Background: the landing legs of a 51 kg spraying drone splay outwards. A horizontal member ties each left and right pair and also carries radars.

Requirements:
- Leg axes are 345 mm apart at this height. The legs are 20.6 mm round and lean at 72° to the member.
- A clamp on each leg grips the member up to 42 mm from the leg's axis; it will be made to suit the member.
- Radars weighing 0.32 and 0.17 kg sit on flats 11 mm above and below the member's axis. Their M3 screws pass it on both sides, 25 mm apart.
- A 3 g landing pulls it with about 300 N.
- Exposed to spray and stones.
- Yearly need: 6,000.

A straight tie with clamped ends needs no features of its own, so I saw it from standard 6061-T6 tube and anodise it.

The radar screws set the diameter. With 15.9 mm tube there are 3 mm between tube and screw for the clamp's metal. The wall is 1.2 mm, a section of 55 mm², so the 300 N pull gives only 5 MPa. Both radars together at 3 g add about 14 N of bending load, about 6 MPa even if it all acted at mid-span.

The length is 317 mm. Each end stops 14 mm short of its leg's axis, where a square saw cut still clears the leaning leg by about half a millimetre. That leaves 28 mm of tube in each clamp. There are no holes to weaken it, and the radars can be slid into line before they are tightened.

The part in build123d (millimetres):

```python
"""Brace, drawn upright: its axis is z, with the origin at its middle. The sizes named Y and Z are places on the drone, across from its middle and up from the ground."""

from build123d import *

LEG_Y = 122
KNEE_Z = 340
SKID_Y = 236
SKID_Z = 17
BRACE_D, BRACE_WALL, BRACE_Z = 15.875, 1.2, 197  # 5/8 inch tube
TEE_GAP = 14


def skid_y(z):
    return SKID_Y + (LEG_Y - SKID_Y) * (min(z, KNEE_Z) - SKID_Z) / (KNEE_Z - SKID_Z)


BRACE_Y = skid_y(BRACE_Z)

with BuildPart() as brace:
    Cylinder(BRACE_D / 2, 2 * (BRACE_Y - TEE_GAP))
    Cylinder(BRACE_D / 2 - BRACE_WALL, 2 * BRACE_Y, mode=Mode.SUBTRACT)

result = brace.part
```
